Lever that latches a network plug into its cage; 600,000 a year.

- Datum, mm: x forward from the plug's stop, y from middle, z up from the body's underside.
- Turns on a 1.5 pin at x -4.6, z -0.4, on which the springs seat it without play.
- Latch post: 2.65 wide, 2.6 long, 0.65 below z 0; square holding face at x 2.55. On release it must end 0.3 inside the body.
- The cage's tab pulls the post forward with 90 N, close to z 0, and rides over it on insertion.
- Housing: rest face at z 0, x -8.8 to -6.1; pocket for the hub from there to x -3.1, 5.7 wide at the mouth, up to z 1.15; slot for tail and tongue 3.8 wide at the mouth, to x 5.5; roof at z 2.48 above the post ends the 8° swing. Room 14 wide between x -3.1 and -0.6, up to z 1.15.
- Two springs, bore 1.3, stand on z 0.5 at x -1.8, y ±4.25, up to 6.3 N each.
- Release toes push up at z -0.4, x -1.45, y 6.2 to 6.7 each side, 39 N each.

Post, spring seats and lifting faces lie at different heights around one pivot, so I die cast the lever in zinc and nickel plate it.

A 3.4 mm wide tongue carries the post. The tail behind the pivot ends in a 0.7 mm pad that rests on the housing and sets the post's height. The front of the post is ramped and narrows to a blunt tip, so that the cage's tab rides over it. The tongue's top, at z 1.5, meets the roof after 8°, when the post is 0.35 mm inside the body.

A cross wing 12 mm wide carries two tapered spigots for the springs. Nibs extend it to 13.4 mm over the toes. With 39 N at 3.75 mm from the hub, the 1.95 × 2 mm wing bends at about 110 MPa.

The hub is 5.4 mm wide. Its 1.55 mm bore is drilled 0.025 mm below the pin's axis, because the lever hangs on the pin.

The part in CadQuery (millimetres):

```python
"""Latch rocker. Turns on the pivot pin and carries the latch post. The springs stand on its wing, whose nibs lie over the release toes"""

import cadquery as cq

DRAFT = 1
PLAY = 0.1
FLANK_W = 12.2
STOP_T = 0.6
PIVOT_X = -4.6
PIVOT_Z = -0.4
PIVOT_D = 1.5
PIVOT_BORE = 1.55
SAG = (PIVOT_BORE - PIVOT_D) / 2  # the springs press the rocker down on the pin, and the pin down in the housing
ROCKER_BORE_Z = PIVOT_Z - SAG
POST_X, POST_L, POST_W, POST_H = 2.55, 2.6, 2.65, 0.65  # latch post of SFF-8432
ROCKER_T, TONGUE_W, TONGUE_END, TONGUE_TIP, HUB_R, HUB_W = 1.5, 3.4, 5.25, 0.7, 1.3, 5.4
WING_REAR, WING_FRONT, WING_TOP, WING_BOTTOM, NIB_L = -2.8, -0.85, 0.5, -1.5, 1.1
TAIL_END, TAIL_PAD, TAIL_T = -8.6, 0.7, 1.1  # the tail rests against the housing and sets the height of the post
WING_X = (WING_REAR + WING_FRONT) / 2
SPRING_Y = 4.25
SPRING_D = 2
SPRING_WIRE = 0.35
YOKE_T = 0.5
YOKE_W = FLANK_W + 2 * (PLAY + YOKE_T)


def block(x0, x1, wide, z0, z1, draft=DRAFT):
    """A drafted block that narrows from z0 to z1."""
    return cq.Workplane("XY", origin=((x0 + x1) / 2, 0, z0)).rect(x1 - x0, wide).extrude(z1 - z0, taper=draft)


drilled = True

part = (
    cq.Workplane("XZ")
    .polyline([(TAIL_END, 0), (TAIL_END, -TAIL_T), (PIVOT_X, WING_BOTTOM), (WING_X, WING_BOTTOM), (WING_FRONT, WING_FRONT), (0, 0),
               (TONGUE_END, 0), (TONGUE_END, TONGUE_TIP), (POST_X, ROCKER_T), (-STOP_T, ROCKER_T), (WING_X, WING_TOP), (PIVOT_X, PIVOT_Z + PLAY),
               (TAIL_END + TAIL_PAD, 0)])
    .close()
    .extrude(TONGUE_W / 2, both=True)
)
for z in (WING_TOP, WING_BOTTOM):
    part = part.union(block(WING_REAR, WING_FRONT, FLANK_W - 2 * PLAY, PIVOT_Z, z))
    part = part.union(block(PIVOT_X, WING_X, HUB_W, PIVOT_Z, z))
part = part.union(block(WING_FRONT - NIB_L, WING_FRONT, YOKE_W, PIVOT_Z, WING_TOP))

for y in (SPRING_Y, -SPRING_Y):
    cone = cq.Solid.makeCone(SPRING_D / 2 - SPRING_WIRE - PLAY / 2, 0.35, 1, pnt=cq.Vector(WING_X, y, WING_TOP))
    part = part.union(cq.Workplane(obj=cone))

part = part.union(cq.Workplane("XZ", origin=(PIVOT_X, 0, PIVOT_Z)).circle(HUB_R).extrude(HUB_W / 2, both=True))
if drilled:
    part = part.cut(cq.Workplane("XZ", origin=(PIVOT_X, 0, ROCKER_BORE_Z)).circle(PIVOT_BORE / 2).extrude(HUB_W / 2, both=True))

part = part.union(
    cq.Workplane("XY")
    .polyline([(POST_X, -POST_W / 2), (POST_X + POST_L, -0.4), (POST_X + POST_L, 0.4), (POST_X, POST_W / 2)])
    .close()
    .extrude(-POST_H)
)
part = part.cut(
    cq.Workplane("XZ")
    .polyline([(POST_X + 1.1, -POST_H), (POST_X + POST_L, -POST_H), (POST_X + POST_L, 0)])
    .close()
    .extrude(POST_W, both=True)
)

result = part
```
